A small circuit board on top of a robot arm releases the lift's brake. It needs a housing that can be fitted from outside once the arm's cover is on. Volume: six a year.

Datum: the housing's middle on the cover's flat roof, x along the arm, z up. The roof has M3 nuts at x ±43, y 0. The board's plugs pass a 14 mm hole at (-39,12).

The board is 72 x 32 x 1.6 mm and its underside lies at z 4. It has 3.2 mm holes at (-31,-11) and (31,11). A fingertip must reach its button at (20,-6) without pressing it by accident, and its lamp at (6,-9) must be seen. The arm moves fast, so nothing may rattle. Indoors, dry.

At six a year a mould can't pay, so the housing is printed in PA12 powder. That also lets the posts hang from the roof without supports.

It is a box of 100 x 44 x 20 mm, open below, with 2 mm walls. The board has 4 mm to spare on each long side. Two 7 mm posts come down to the board's upper face at z 5.6. Their 2.3 mm pilot holes take 2.9 mm tapping screws from below, so board and housing are handled as one.

At x ±43, 11 mm pillars run from the cover to the roof and carry the M3 screws' clamping force. The screw heads sink 2 mm into the top.

A 4 mm hole shows the lamp. The hole over the sunk button is 20 mm wide, because an adult's fingertip is 16 to 20 mm wide: a 10 mm hole would be at least 6 mm too narrow. This leaves 2.3 mm to the lamp's hole. The board's designer is asked for a button that stands 11.4 mm over the board's upper face, so that its tip lies at z 17, 3 mm under the top. The top edge is rounded by 3 mm.

The part in CadQuery (millimetres):

```python
"""Brake pod."""

import cadquery as cq


def both(v):
    return -v, v


CLEAR = {3: 3.4, 4: 4.5, 5: 5.5, 6: 6.6, 8: 9, 10: 11, 12: 13.5}  # ISO 273 medium
POD_WIDE = 44
POD_HIGH = 20
POD_WALL = 2
POD_LONG = 100
POD_SCREWS = both(43)
BOARD_SIZE, BOARD_SCREWS, BOARD_Z, BOARD_BUTTON, BOARD_LAMP = (72, 32, 1.6), [(-31, -11), (31, 11)], 4, (20, -6), (6, -9)


def pegs(points, z, d, length):
    return cq.Workplane("XY", origin=(0, 0, z)).pushPoints(points).circle(d / 2).extrude(length)


def block(long, wide, high, radius):
    return cq.Workplane("XY").box(long, wide, high, centered=(True, True, False)).edges("|Z").fillet(radius)


def make_brake_pod():
    """It is plugged in and screwed down from outside, once the cover is on."""
    roof, seat = POD_HIGH - POD_WALL, BOARD_Z + BOARD_SIZE[2]
    screws = [(x, 0) for x in POD_SCREWS]
    return (
        block(POD_LONG, POD_WIDE, POD_HIGH, 12)
        .faces(">Z").edges().fillet(3)
        .cut(block(POD_LONG - 2 * POD_WALL, POD_WIDE - 2 * POD_WALL, roof, 10))
        .union(pegs(BOARD_SCREWS, seat, 7, roof - seat))
        .cut(pegs(BOARD_SCREWS, seat, 2.3, 10))
        .union(pegs(screws, 0, 11, roof))
        .cut(pegs(screws, 0, CLEAR[3], roof))
        .cut(pegs(screws, roof, 6.4, POD_WALL))
        .cut(pegs([BOARD_BUTTON], roof, 20, POD_WALL))  # a fingertip reaches the sunk button
        .cut(pegs([BOARD_LAMP], roof, 4, POD_WALL))
    )


result = make_brake_pod()
```
